Ripe tomatoes 40 to 80 mm across are held between two gripper fingers with up to 15 N, and each finger needs a soft face that does not mark the skin; that makes 40 a year. The finger's flat front is 22 mm wide up to 24 mm above its pivot, then tapers to 12 mm wide at 37 mm; below 5.5 mm it is slotted for a link that must swing freely. The face meets sap, damp and sunlight, and is replaced when worn. At most 3 mm of thickness is free in front of the finger.

A flat pad would touch a round fruit at one small spot. A 14 mm hole, 20 mm above the pivot, makes the fruit rest on a ring instead and centres it.

The pad is 2 mm thick. A 40 mm tomato sinks 20 - √(20² - 7²) = 1.3 mm into the hole, so it does not reach the hard finger behind.

The outline follows the finger 0.5 mm inside its edges, so no rubber sticks out to catch leaves and peel. It starts 6 mm above the pivot, clear of the link's slot. About 3.5 mm of rubber remains beside the hole.

EPDM stands up to damp and sunlight. Cut by laser from sheet, the pad needs no mould, and a worn one is quickly replaced.

CAD program (CadQuery, mm):

```python
"""Finger pad."""

import cadquery as cq

FINGER_LONG = 37
FINGER_WIDE = 22
PAD = 2
PAD_CUP, PAD_CUP_AT = 14, 20  # the fruit nests in this hole


def both_sides(half):
    """The corners of a symmetric outline, from those of its right half."""
    return [*half, *((-x, y) for x, y in reversed(half) if x)]


pad = (
    cq.Workplane("XY")
    .polyline(both_sides([(FINGER_WIDE / 2 - 0.5, 6), (FINGER_WIDE / 2 - 0.5, 24), (5.5, FINGER_LONG - 0.5)]))
    .close()
    .extrude(PAD)
)
pad = pad.edges("|Z and <Y").fillet(2)
pad = pad.edges("|Z").filter(lambda e: abs(e.Center().y - 24) < 0.01).fillet(20)
pad = pad.edges("|Z and >Y").fillet(3)
pad = pad.faces(">Z").workplane(origin=(0, PAD_CUP_AT, 0)).hole(PAD_CUP)

result = pad
```
